A trolley's front bogie turns on an upright king pin, and the frame plate above it needs a bearing for that pin.

Take the plate's top face as datum. The plate is 10 mm thick and bored 48 H7. The pin is 39.86 mm in diameter. Its shoulder stands 5 mm above the datum and carries a 60 mm washer under a lock nut, which keeps the bogie from dropping off when the trolley is lifted. Some end play must remain so that the nut doesn't clamp the joint.

The trolley's weight rests on a separate disc below the plate. Your part sees the pull of 1,300 N sideways, 7.6 kN when the bogie is forced against its end stop, and slow turning of up to 70° each way. Nobody will grease it often. 20 a year.

Slow swinging with little grease calls for phosphor bronze against the steel pin. The pull presses with only 1,300/(40 × 13) = 2.5 MPa, and the 7.6 kN at the end stop with 15 MPa, which bronze also bears.

The bush is a sleeve through the plate's full 10 mm with a flange on top. Outside it measures 48.05 mm, for a press fit in the 48 H7 bore. Pressing closes the 40 mm bore by about 0.05, which leaves some 0.09 mm of play on the pin, so no reaming is needed after fitting.

The flange is 60 mm across, the same as the washer, and becomes its running face when the trolley is lifted. At 4 mm thick it leaves 1 mm of end play below the pin's shoulder. It also stops the bush at the right depth in the press. The bush is turned and bored from bar, with 0.5 mm chamfers to lead in the plate and the pin.

The part in CadQuery (millimetres):

```python
"""King bush."""

import cadquery as cq

TURNTABLE_T = 10
KING_PIN = 40
KING_BUSH = 48

r = KING_BUSH / 2 + 0.025
bush = (
    cq.Workplane("XY")
    .circle(30)
    .extrude(4)
    .faces("<Z")
    .workplane()
    .circle(r)
    .extrude(TURNTABLE_T)
    .faces("<Z")
    .workplane()
    .hole(KING_PIN)
    .faces("<Z or >Z")
    .edges()
    .chamfer(0.5)
)

result = bush
```
